The drying squeegee of a cleaning robot swings on two flat links. This part is fixed under a link and meets rubber buffers at the ends of the swing.

- Datum: the link's underside and the fixing axis, 48 mm from the link's pivot.
- The link is 10 mm thick, with a round boss of 22 mm at the axis, tapped M6.
- At 25° outward swing, the rounded rim of a 24 mm buffer stands 12.5 mm from the axis, in a direction 48° off the link. The buffer's centre is 6 mm below the datum.
- On the inward side an 18 mm buffer, centred 1 mm above the datum, backs this up. It must touch this part before the link.
- Load: 65 N of floor drag at the link's end, 240 mm out, gives 438 N here, as the slanting push has a lever of only 35.6 mm about the link's pivot.
- It need not turn. Nothing may stick out below it.
- Wet, with detergent. Two per robot, 240 a year.

A round stop offers a buffer the same flank at any link angle, so this is a plain turned disc of aluminium 6061. It meets the outer buffer on the rim, not squarely on the face. It is clamped fast and needs no bearing.

The 25 mm diameter follows from the outer buffer's rim, 12.5 mm from the axis at full swing. It also stands 1.5 mm proud of the link's 22 mm boss, so the inner buffer touches the disc first. At 12 mm long, its middle lies level with the outer buffer's centre, 6 mm down.

An M6 × 16 button-head screw passes through a 6.6 mm bore. Its head sinks into a recess 11 mm wide and 4 mm deep, which leaves 8 mm of thread in the link and nothing below the disc. A preload of about 5.4 kN at a friction of 0.12 holds 650 N against the 438 N side load. The edges are broken so that they don't cut the rubber.

The part in FreeCAD (millimetres):

```python
"""Stop roller. It is screwed fast to the link, and meets the buffers at the ends of the swing.
z = 0 is the link's underside, and z points down."""

import FreeCAD as App
import Part
from FreeCAD import Vector

STOP_D = 25
STOP_H = 12


def turned(*profile):
    """A body of revolution about z, from corners (r, z)."""
    points = [Vector(x, 0, z) for x, z in profile]
    face = Part.Face(Part.makePolygon(points + points[:1]))
    return face.revolve(Vector(0, 0, 0), Vector(0, 0, 1), 360)


r = STOP_D / 2

result = turned((3.3, 0), (r - 0.5, 0), (r, 0.5), (r, STOP_H - 1), (r - 1, STOP_H), (5.5, STOP_H), (5.5, STOP_H - 4), (3.3, STOP_H - 4))
Part.show(result)
```
